Each side of our survey vehicle carries a long sonar array, which needs a housing panel between it and the frame. Datum: the outer face of a vertical rail, 115 from the hull's centre plane, at axis height and mid-array.

The array is 699.4 long, 30 deep, and reaches from 37.7 below the datum to 32.7 above. Seen from the side, its corners are rounded to a radius of 8. Its front must stand 43 out from the rail. Four M6 screws come through the rail, 200 fore and aft, at heights 22 and −27, into threads in the array's back. A cable stem 18 across leaves the array at the datum and passes inboard.

The hull around it has radius 160, and a window that the panel fills: 858 long from 61 above the datum down to 34 above, and 812 long from there to 51 below. The panel meets seawater, rollers and quaysides, and should add little weight in water. The same part must serve both sides. That makes 24 a year.

HDPE is slightly lighter than water and takes knocks without chipping, so it suits a thick panel on the outside. At 24 a year I rout it from slab and drill it in a jig.

The panel is 43 thick, flush with the array's face. A pocket of 703 × 71, 30 deep, gives the array 0.3 mm above and below and 1.8 mm at each end, and leaves 13 mm behind it. The M6 screws pass through that 13 mm into the array and clamp panel and array to the rail together, so the panel needs no screws of its own. A 22 mm hole lets the stem through.

The pocket's length allows for cold water. HDPE shrinks by about 0.15 mm per metre and kelvin, so 20 K take 2.1 mm off it. An array on a metal or ceramic core hardly shrinks with it, and with only 0.3 mm at each end would be squeezed endways. Of the 3.6 mm that are free, 1.5 mm remain. The screw holes draw in by 0.6 mm each, and the usual 6.6 mm hole has 0.3 mm. So the four are 8 mm wide, which gives 1 mm.

Outside, it is 856 long at the top and 804 lower down, and 110 high. A flat face stands out from a round hull at its long edges, so both have a 7 mm bevel. Square ends would stand up to 7 mm proud of the hull near the top and 4 mm near the bottom, where a roller or a quay can catch them. A 7 mm bevel would still leave 3 mm at the top corners, so the ends have 10 mm. That sets their front edges 148 from the centre plane, and the hull is at 148.3 even at the panel's top. On the lower ends the bevel stops 8 mm short of the inside corner, where the face stands less than 2 mm proud.

The shape is symmetrical end for end. Turned round, it fits the other side.

The part in build123d (millimetres):

```python
"""Sonar panel."""

from typing import NamedTuple
from build123d import *

SONAR_L = 856
SONAR_STEP = 26
SONAR_TOP, SONAR_WAIST, SONAR_BOTTOM, SONAR_FACE = 60, 35, -50, 158
RAIL_X = 107.5
RAIL_T = 15
RAIL_OUT = RAIL_X + RAIL_T / 2
POCKET_L, ARRAY_YS, ARRAY_T = 703, (-38, 33), 30  # the array is 699.4 long, and 20 K take 2.1 off the pocket
X = Vector(1, 0, 0)
SIDE, PLAN = Plane.ZY, Plane.ZX
PITCH = {3: 0.5, 4: 0.7, 5: 0.8, 6: 1, 8: 1.25, 10: 1.5, 12: 1.5, 14: 1.5, 16: 1.5, 20: 1.5, 24: 1.5}


class Bore(NamedTuple):
    """A hole from its mouth into the metal. kind: drill, flat, ream or tap; sink: a countersink's diameter; seat: a counterbore's diameter and depth."""

    at: Vector
    way: Vector
    d: float
    depth: float
    kind: str = "drill"
    through: bool = True
    sink: float = 0
    seat: tuple = (0, 0)

    @property
    def core(self):
        return round(self.d - PITCH[self.d] + 0.01, 1) if self.kind == "tap" else self.d

    @property
    def drilled(self):
        return self.depth + (2 * PITCH[self.d] if self.kind == "tap" and not self.through else 0)


def plain(points, way, d, depth, kind="drill", through=True, **more):
    return [Bore(Vector(p), way, d, depth, kind, through, **more) for p in points]


def bore_tool(hole):
    r, core, lead = hole.d / 2, hole.core / 2, 1
    if hole.sink:
        side = [(hole.sink / 2 + lead, -lead), (r, hole.sink / 2 - r)]
    elif hole.seat[0]:
        side = [(hole.seat[0] / 2, -lead), (hole.seat[0] / 2, hole.seat[1]), (r, hole.seat[1])]
    else:
        side = [(r, -lead)]
    side.append((r, hole.depth + lead * hole.through))
    if hole.drilled > hole.depth:
        side += [(core, hole.depth), (core, hole.drilled)]
    point = 0 if hole.through or hole.kind == "flat" else 0.6 * core
    return Plane(hole.at, z_dir=hole.way) * Solid.revolve(section((0, -lead), *side, (0, side[-1][1] + point)), 360, Axis.Z)


def drill(holes):
    add([bore_tool(hole) for hole in holes], mode=Mode.SUBTRACT)


def outline(*corners):
    """A flat face through (u, v) or (u, v, corner radius); a bare number between two corners is the radius of an arc that joins them."""
    points = [c for c in corners if isinstance(c, tuple)]
    arcs = {corners[k - 1]: c for k, c in enumerate(corners) if not isinstance(c, tuple)}
    with BuildSketch() as flat:
        with BuildLine():
            for a, b in zip(points, points[1:] + points[:1]):
                RadiusArc(a[:2], b[:2], arcs[a]) if a in arcs else Line(a[:2], b[:2])
        make_face()
        for u, v, radius in (p for p in points if len(p) == 3):
            fillet(flat.vertices().sort_by_distance((u, v))[0], radius)
    face = flat.face()
    return face if face.normal_at().Z > 0 else -face


def section(*corners):
    """Half the section of a turned piece, as (radius, z)."""
    return Plane.XZ * outline(*corners)


def oblong(us, vs, corner=0):
    return outline(*((u, v, corner)[: 3 if corner else 2] for u, v in ((us[0], vs[0]), (us[1], vs[0]), (us[1], vs[1]), (us[0], vs[1]))))


def both(*values):
    return [side * v for v in values for side in (1, -1)]


ARRAY_SCREWS = [(y, z) for y in (22, -27) for z in both(200)]
PANEL_T, PANEL_BEVEL, END_BEVEL = SONAR_FACE - RAIL_OUT, 7, 10
SCREW_WAY = 8  # for M6: 20 K draw each hole in by 0.6
ARRAY_BACK = PANEL_T - ARRAY_T
SONAR_PANEL_HOLES = plain([(ARRAY_BACK, y, z) for y, z in ARRAY_SCREWS], -X, SCREW_WAY, ARRAY_BACK) + plain([X * ARRAY_BACK], -X, 22, ARRAY_BACK)


def panel_outline():
    end = [(SONAR_L / 2 - SONAR_STEP, SONAR_BOTTOM, 8), (SONAR_L / 2 - SONAR_STEP, SONAR_WAIST, 7.5), (SONAR_L / 2, SONAR_WAIST, 2), (SONAR_L / 2, SONAR_TOP, 2)]
    return outline(*end, *((-u, *rest) for u, *rest in end[::-1]))


def pocket_outline():
    return SIDE.offset(-PANEL_T) * oblong((-POCKET_L / 2, POCKET_L / 2), ARRAY_YS, 8)


with BuildPart() as panel:
    extrude(SIDE * panel_outline(), -PANEL_T)
    for y, way in ((SONAR_TOP, -1), (SONAR_BOTTOM, 1)):
        bevel = outline((PANEL_T - PANEL_BEVEL - 1, y - way), (PANEL_T + 1, y - way), (PANEL_T + 1, y + way * (PANEL_BEVEL + 1)))
        extrude(bevel, SONAR_L, both=True, mode=Mode.SUBTRACT)
    for end, top in ((SONAR_L / 2, SONAR_TOP + 1), (SONAR_L / 2 - SONAR_STEP, SONAR_WAIST - 8)):  # the lower ends' bevel stops below the inside corner
        for side in (1, -1):
            bevel = outline((side * (end - END_BEVEL - 1), PANEL_T + 1), (side * (end + 1), PANEL_T + 1), (side * (end + 1), PANEL_T - END_BEVEL - 1))
            extrude(PLAN.offset(top) * bevel, SONAR_L, dir=-PLAN.z_dir, mode=Mode.SUBTRACT)
    extrude(pocket_outline(), ARRAY_T, mode=Mode.SUBTRACT)
    drill(SONAR_PANEL_HOLES)

result = panel.part
```
